- Joins a servo motor to a gearbox and encloses the shaft clamp between them. Distances run from the motor's flange face.
- Motor: spigot 130 mm, 3.5 long; flange 12 thick; four M10 x 30 screws on a 165 circle at 45 degrees.
- Gearbox: an 82 mm tube to centre on, its end at 29. It widens to a 114.8 disc from 51.5 to 57.5, where a steel ring begins.
- Four M8 x 55 cap screws on a 100 circle, at 0, 90, 180 and 270 degrees, reach into the ring and need 12 mm of thread there.
- The clamp sweeps 53 mm in diameter, from 14 to 29. A 5 mm key must reach its screw from the side, at 21.5 and 17.5 off the axis. The opening must then close to IP54.
- Carries 64 Nm. Keep it light, within 155 mm square.
- 1,500 a year.

The part is large and must be light, so it is aluminium 6061-T6, milled from sawn square bar and anodised. A 140 mm square holds the motor screws, with its corners cut to a 185 circle.

The motor face, the 130 H7 recess and the 82 H6 register are turned in one chucking, which keeps motor and gearbox in line. The recess is 4.5 deep, 1 mm more than the spigot, so the flange faces meet first. M10 threads 22 deep take the 18 mm of screw that passes the motor's flange.

The M8 heads sit on floors at 15, which leaves 55 - 42.5 = 12.5 mm of thread in the ring.

Behind the register, an undercut 132 in diameter and 22 long leaves 4 mm at the flats. It saves about 0.2 kg against a plain 115 bore.

The key enters through a 10.5 mm drilling, tapped M12 x 1.5 at its mouth for a sealing plug.

CAD program (build123d, mm):

```python
"""Motor adapter. The motor's flange face is z = 0, z runs toward the gearbox, and +Y points down."""

import math
from build123d import *

EDGE, FINE_EDGE = 0.5, 0.3  # edge breaks
ADAPTER_SCREW = (8, 55, 13, 6)
PLUG_D = 12
PLUG_PITCH = 1.5
TAP_DRILL = {6: 5, 8: 6.8, 10: 8.5, PLUG_D: PLUG_D - PLUG_PITCH}
CLEARANCE = {6: 6.6, 8: 9}
MOTOR_TAP = (10, 22, 27)
PLUG_TAP = (PLUG_D, 15, 48)
SQUARE, CORNER_D, ADAPTER_L = 140, 185, 57.5
RECESS_D, RECESS_L, MOTOR_CIRCLE = 130, 4.5, 165
CAVITY_D, FLANGE_Y = 73, 29
BODY_D, BODY_CIRCLE = 115, 100
ADAPTER_SINK_D, ADAPTER_SINK_Y = 14, 15
CLAMP_Y, CLAMP_DROP = 21.5, 17.5  # line of the clamp screw and its plug, under the axis
REGISTER_D, REGISTER_L = 82, 3  # centres the adapter on the gearbox's tube
HOLLOW_D, HOLLOW_L = 132, 22  # undercut that lightens the block
NEST_FLOOR = FLANGE_Y + REGISTER_L
ADAPTER_BORE = [(RECESS_D, 0, EDGE), (RECESS_D, RECESS_L), (CAVITY_D, RECESS_L, EDGE), (CAVITY_D, FLANGE_Y),
                (REGISTER_D, FLANGE_Y), (REGISTER_D, NEST_FLOOR, FINE_EDGE), (BODY_D, NEST_FLOOR), (BODY_D, ADAPTER_L, EDGE)]
DOWN = (Align.CENTER, Align.CENTER, Align.MAX)


def polar(radius, angle):
    return radius * math.cos(math.radians(angle)), radius * math.sin(math.radians(angle))


MOTOR_HOLES = [polar(MOTOR_CIRCLE / 2, a) for a in range(45, 360, 90)]
BODY_HOLES = [polar(BODY_CIRCLE / 2, a) for a in range(0, 360, 90)]


def half_section(outside, bore=None):
    """The face between two turned outlines, with their chamfers and radii."""
    corners = outside + (bore or [(0, outside[0][1]), (0, outside[-1][1])])[::-1]
    with BuildSketch(Plane.XZ) as section:
        Polygon(*[(d / 2, z) for d, z, *_ in corners], align=None)
        for d, z, size in (c for c in corners if len(c) == 3):
            corner = section.vertices().sort_by_distance((d / 2, z, 0))[0]
            chamfer(corner, size) if size > 0 else fillet(corner, -size)
    return section.sketch


def groove(outer, inner, start, width):
    return half_section([(outer, start), (outer, start + width)], [(inner, start), (inner, start + width)])


def drilled(d, depth):
    """A blind hole down from z = 0, with the point of a 140 degree drill."""
    with BuildPart() as hole:
        Cylinder(d / 2, depth, align=DOWN)
        with Locations((0, 0, -depth)):
            Cone(0, d / 2, d / 2 * math.tan(math.radians(20)), align=DOWN)
    return hole.part


def tapped(thread, thread_depth, depth):
    with BuildPart() as hole:
        add(drilled(TAP_DRILL[thread], depth))
        Cylinder(thread / 2, thread_depth, align=DOWN)
    return hole.part


with BuildPart() as adapter:
    with BuildSketch():
        Rectangle(SQUARE, SQUARE)
        Circle(CORNER_D / 2, mode=Mode.INTERSECT)
    extrude(amount=ADAPTER_L)
    chamfer(adapter.edges().filter_by(Plane.XY), EDGE)
    revolve(half_section([(2 * CORNER_D, 0), (2 * CORNER_D, ADAPTER_L)], ADAPTER_BORE), mode=Mode.INTERSECT)
    revolve(groove(HOLLOW_D, BODY_D, NEST_FLOOR, HOLLOW_L), mode=Mode.SUBTRACT)
    with Locations(*MOTOR_HOLES):
        add(tapped(*MOTOR_TAP), rotation=(180, 0, 0), mode=Mode.SUBTRACT)
    with Locations(Rot(180, 0, 0)), Locations(*BODY_HOLES):
        CounterBoreHole(CLEARANCE[ADAPTER_SCREW[0]] / 2, ADAPTER_SINK_D / 2, ADAPTER_SINK_Y)
    with Locations((SQUARE / 2, CLAMP_DROP, CLAMP_Y)):  # the key's way to the clamp screw
        add(tapped(*PLUG_TAP), rotation=(0, 90, 0), mode=Mode.SUBTRACT)

result = adapter.part
```
